A chair's foot bar is held out in front of the column by this single arm. Zero is the column's axis at the bar's height. The arm is welded to a collar 61 mm in diameter and carries a cross bar, 16 mm in diameter and 305 mm long, at x = 140 mm. Someone may put 500 N on the very end of the bar. A clamp lever's ball sweeps over the arm and comes down to 18 mm above the bar's axis. The outer end is closed by a push-in plastic cap, which reaches 5.5 mm into it. Shoes will knock against it. The works builds 50 a year.

A foot at the bar's end both bends and twists the arm: 500 x 0.1095 = 55 N·m at the collar, and 500 x 0.1525 = 76 N·m of torsion. A closed section resists the twist where a flat bar would not.

I use 20 x 30 mm box tube with 2 mm walls, standing on edge. Bending and torsion each give about 38 MPa, or 76 MPa combined, which suits mild steel. Its top is 15 mm above the bar's axis and passes 3 mm under the lever's ball.

The tube is 123.5 mm long and sawn square. A 16.2 mm hole through both sides takes the bar, which is welded in, so the bar doesn't hang on a butt weld. There is a 6 mm vent hole near the collar. Paint covers it afterwards.

The model, in CadQuery:

```python
"""Foot arm. Its origin is on the collar's face, 30.5 mm in front of the column's axis, at the bar's height."""

import cadquery as cq

TUBE_WALL = 2
TUBE_R = 3
RAIL = 30
STAR_W = 20
COLLAR_D = 61
FOOT_BAR_X = 140
FOOT_BAR_D = 16
FOOT_ARM_VENT = 22


def box_tube(w, h, length, plane):
    outer = cq.Workplane(plane).rect(w, h).extrude(length).edges("|X").fillet(TUBE_R)
    inner = (
        cq.Workplane(plane)
        .rect(w - 2 * TUBE_WALL, h - 2 * TUBE_WALL)
        .extrude(length)
        .edges("|X")
        .fillet(TUBE_R - TUBE_WALL)
    )
    return outer.cut(inner)


FOOT_ARM_L = FOOT_BAR_X + 14 - COLLAR_D / 2

bar_hole = (
    cq.Workplane("XZ")
    .center(FOOT_BAR_X - COLLAR_D / 2, 0)
    .circle((FOOT_BAR_D + 0.2) / 2)
    .extrude(STAR_W, both=True)
)
vent = cq.Workplane("XZ").center(FOOT_ARM_VENT, 0).circle(6 / 2).extrude(STAR_W)

result = box_tube(STAR_W, RAIL, FOOT_ARM_L, "YZ").cut(bar_hole).cut(vent)
```
